The hand squeezes this lever to lock a welding clamp. All positions are from its front pivot, x backwards and z up, with the clamp locked. At (0, 0) it turns on a 6 mm thick jaw carrier with a 6 mm rivet. At (24.1, 14.6) a link 4.76 mm thick, entering from above, turns on a 5 mm rivet. Between these two it carries 3.2 kN. A release lever 8.1 mm wide pivots on a 3 mm rivet at (74, 13). The release lever's nose reaches forward to x = 43 and must rest on this piece, 8 mm above the datum; its tail reaches back to x = 126.5 and swings down 13.8°. The handle opens 81.8° about the link, whose heel then stops on its floor; with the clamp's adjusting screw backed out, the floor's front edge stops on the carrier instead. The upper grip's underside is at z = 33.5. The squeeze is up to 300 N, often in gloves, in spatter and damp. Yearly need: 50,000.

An upward-open channel suits everything that enters from above. It also gives each rivet two walls and presses without undercuts. I make it from 2.28 mm C45 strip, hardened and nickel plated.

Its width follows what turns inside:

| Place | Outside | Inside |
|---|---|---|
| Carrier | 10.9 mm | 6.34 mm |
| Link | 9.6 mm | 5.04 mm |
| Release lever | 13 mm | 8.44 mm |

The floor under the release lever's nose is its rest. Behind the rivets the walls drop away, so the lever's tail can be pressed, and the channel opens to a shallow tail 14.5 mm wide, ending at x = 125.

The walls rise over the link's rivet to leave 2.6 mm of metal above the hole, more than one thickness. Bearing there is 3,200 / (2 × 2.28 × 5) = 140 MPa. Holes are pierced through both walls after forming, so they line up. The front corners bend to 1.5 mm inside, which is tight for C45 and needs spheroidised strip.

CAD program (CadQuery, mm):

```python
"""Moving handle, with its origin at the front pivot. B, C and E are (x, z) from the clamp's screw axis, above the jaw's pivot."""

import math

import cadquery as cq

B = cq.Vector(10.7, -41.7)  # moving handle on the carrier
C = cq.Vector(34.8, -27.1)  # link in the moving handle: 0.8 past the line from B to the middle of the link's far end, which locks the toggle
E = cq.Vector(84.7, -28.7)  # release lever in the moving handle
RIVET_D = 6
LINK_RIVET_D = 5  # thinner than RIVET_D, so that more than one thickness of the handle stands over its hole
PIN_D = 3
PIN_GRIP = 13
SHEET_T = 2.28
CHEEKS_W = 10.9
WAIST_W = 9.6  # the channel closes in on the link at its rivet
MOVING_ROWS = [(-8, -14.7, CHEEKS_W, 3.8), (10, -6.3, CHEEKS_W, 3.8), (18, -2.9, WAIST_W, 3.8), (30, 1.4, WAIST_W, 3.8), (42, 4.2, 11.2, 4.4),
               (51, 5.3, 12, 5), (62, 5.7, PIN_GRIP, 5.5), (75, 4.6, PIN_GRIP, 5.5), (87, 3.3, PIN_GRIP, 6),
               (100, 2.5, 16, 7.5), (112, 2.5, 22, 10.5), (128, 2.5, 26, 12.5)]
MOVING_EDGE = [(12, 14.2), (24.5, 20), (39.5, 20.4), (61, 18.7), (75, 17.7), (88, 10.8), (101, 6.3), (112, 5.9), (126, 5.6)]
FLOOR_EDGE = [(126, -15), (17.7, -15), (9.7, -2.7)]  # with the screw backed out, the floor's front edge stops the opening on the carrier
MOVING_EAR_R, MOVING_EAR_ARC, MOVING_L, MOVING_TAIL_W = 6.3, (125, 170), 125, 14.5
MOVING_RIVETS = [(cq.Vector(), RIVET_D), (C - B, LINK_RIVET_D), (E - B, PIN_D)]
FAR = 60  # beyond every face across the width and height


def trough(rows, wall, steps=48):
    """All that lies more than wall inside a channel whose back runs through rows."""
    back = cq.Edge.makeSpline([cq.Vector(x, 0, z) for x, z, _, _ in rows])
    sections = []
    for k in range(steps + 1):
        place = back.positionAt(k / steps)
        a, b = next((a, b) for a, b in zip(rows, rows[1:]) if place.x < b[0] + 0.01)
        width, corner = (a[i] + (b[i] - a[i]) * (place.x - a[0]) / (b[0] - a[0]) for i in (2, 3))
        y = width / 2 - wall
        z = place.z + wall / back.tangentAt(k / steps).x
        corners = [(-y, z), (y, z), (y, z + 42), (-y, z + 42)]
        section = cq.Wire.makePolygon([cq.Vector(place.x, *p) for p in corners], close=True)
        sections.append(section.fillet2D(corner - wall, section.Vertices()))
    return cq.Workplane(obj=cq.Solid.makeLoft(sections))


def tail_plan(length, width):
    return (
        cq.Workplane("XY")
        .box(3 * FAR, width, 2 * FAR)
        .edges("|Z")
        .fillet(width / 2 - 1)
        .translate((length - 1.5 * FAR, 0, 0))
    )


def ear_point(angle):
    a = math.radians(angle)
    return MOVING_EAR_R * math.cos(a), MOVING_EAR_R * math.sin(a)


# side outline and rivet holes
start, size = MOVING_EAR_ARC
ear_tangent = (math.sin(math.radians(start)), -math.cos(math.radians(start)))
side = (
    cq.Workplane("XZ")
    .moveTo(*ear_point(start))
    .spline(MOVING_EDGE, tangents=[ear_tangent, (1, 0)], includeCurrent=True)
    .polyline([*FLOOR_EDGE, ear_point(start + size)], includeCurrent=True)
    .threePointArc(ear_point(start + size / 2), ear_point(start))
    .close()
)
for place, d in MOVING_RIVETS:
    side = side.moveTo(place.x, place.y).circle(d / 2)
side = side.extrude(FAR, both=True)

result = (
    trough(MOVING_ROWS, 0)
    .cut(trough(MOVING_ROWS, SHEET_T))
    .intersect(side)
    .intersect(tail_plan(MOVING_L, MOVING_TAIL_W))
)
```
